- Pumps the water of a pool cleaner upward through a short duct: 20 m³/h at 2,800 rpm, against about 0.02 bar.
- Datum: the tip of the motor's shaft, which points up. The shaft is 8 mm thick. Over its last 13 mm it has a flat, 3 mm from the axis, and its end has an M4 thread.
- The duct's bore is about 70.5 mm across beside the shaft's tip. Its mouth lies 19 mm below the tip, and a fixed grille 13 mm above.
- Motor torque: 0.22 N m rated. Seen from above, the shaft turns anticlockwise.
- Chlorinated water with fine sand that has passed a 180 micron filter.
- 12,000 a year, at a price that allows no machining after forming.

Flow sets pitch and diameter together. With tips at 33.5 mm radius, a 15 mm hub and 48 mm pitch, the blades sweep 27 m³/h at 2,800 rpm. A quarter of slip leaves the 20 asked for, which a tank test must confirm. The tips clear the duct by about 1.8 mm.

Price sets the blade's length. Four blades of 66° cover 264° of the circle, so none lies over the next, and a two-part mould can open straight along the axis without slides. The mould's halves part along the sloping blades, up to 3.8 mm above and below the hub's middle. A hub that narrowed by 1° from its middle to both ends would have undercuts of 0.07 mm there. So the hub is a straight 15 mm cylinder over the blades' 10 mm of height and 0.5 mm past them at each end, and narrows by 1° only beyond. The blades are 2.8 mm thick along the axis in the middle and 1.2 mm at both edges. Glass-filled polypropylene keeps them stiff at that thickness.

The hub is 16 mm long and takes the shaft in a D-shaped bore, so the flat turns it. Its last 3 mm stand above the shaft's tip, with a 4.3 mm hole. An M4 screw clamps there, and its head stays 7 mm under the grille.

CAD program (FreeCAD, mm):

```python
"""Propeller. z is up, and the tip of the motor's shaft lies at z = 241."""

import math
import FreeCAD as App
import Part
from FreeCAD import Vector

DRAFT = 1
PROP_Z, PROP_H, PROP_R, PROP_HUB, PROP_PITCH, BLADES, BLADE_TURN = 228, 16, 33.5, 15, 48, 4, 66
GEAR_SHAFT = 8
PUMP_FLAT = 3


def slope(degrees):
    return math.tan(math.radians(degrees))


def peg(d, a, b, draft=DRAFT):
    """A round pin of diameter d at a, which narrows by its draft on the way to b."""
    way, length = b - a, (b - a).Length
    if draft:
        return Part.makeCone(d / 2, d / 2 - length * slope(draft), length, a, way)
    return Part.makeCylinder(d / 2, length, a, way)


def bore(d, a, b):
    return peg(d, a, b, 0)


def outline(x0, x1, y0, y1, z):
    """A rectangle at height z."""
    return Part.makePolygon([Vector(x0, y0, z), Vector(x1, y0, z), Vector(x1, y1, z), Vector(x0, y1, z), Vector(x0, y0, z)])


def slab(x0, x1, y0, y1, z0, z1, draft=DRAFT):
    """A block of these sizes at z0, which narrows by its draft on the way to z1."""
    less = abs(z1 - z0) * slope(draft)
    return Part.makeLoft([outline(x0, x1, y0, y1, z0), outline(x0 + less, x1 - less, y0 + less, y1 - less, z1)], True, True)


def around(shape, count, start=0):
    return [shape.rotated(Vector(0, 0, 0), Vector(0, 0, 1), start + 360 * k / count) for k in range(count)]


def d_bore(d, flat, z0, z1):
    """A hole with one flat, of these sizes at z0, which opens by its draft toward z1."""
    return peg(d, Vector(0, 0, z0), Vector(0, 0, z1), -0.6).cut(slab(flat, d, -d, d, z0, z1, 0.6))


def blade(rows):
    """A screw-shaped vane of the propeller through rows (turn, tip radius, z below and above the helix)."""
    wires = []
    for turn, tip, low, high in rows:
        z = PROP_Z + PROP_H / 2 - PROP_PITCH * turn / 360
        root = PROP_HUB / 2 - 1
        wire = Part.makePolygon([Vector(r, 0, z + h) for r, h in ((root, low), (tip, low), (tip, high), (root, high), (root, low))])
        wires.append(wire.rotated(Vector(0, 0, 0), Vector(0, 0, 1), turn))
    return Part.makeLoft(wires, True, False, False, 8)


rows = [(BLADE_TURN * share, PROP_R * tip, -t, t) for share, tip, t in ((-0.5, 0.8, 0.6), (-0.33, 0.97, 1.1), (-0.17, 1, 1.3), (0, 1, 1.4), (0.17, 1, 1.3), (0.33, 0.97, 1.1), (0.5, 0.8, 0.6))]
bottom, top = Vector(0, 0, PROP_Z), Vector(0, 0, PROP_Z + PROP_H)
low, high = Vector(0, 0, PROP_Z + 2.5), Vector(0, 0, PROP_Z + PROP_H - 2.5)  # the hub is straight between these, as the mould's halves part along the blades
propeller = bore(PROP_HUB, low, high).multiFuse([peg(PROP_HUB, low, bottom), peg(PROP_HUB, high, top)] + around(blade(rows), BLADES)).removeSplitter()
propeller = propeller.cut(d_bore(GEAR_SHAFT + 0.02, PUMP_FLAT + 0.01, PROP_Z + PROP_H - 3, PROP_Z))
propeller = propeller.cut(bore(4.3, bottom, top))

result = propeller
Part.show(result)
```
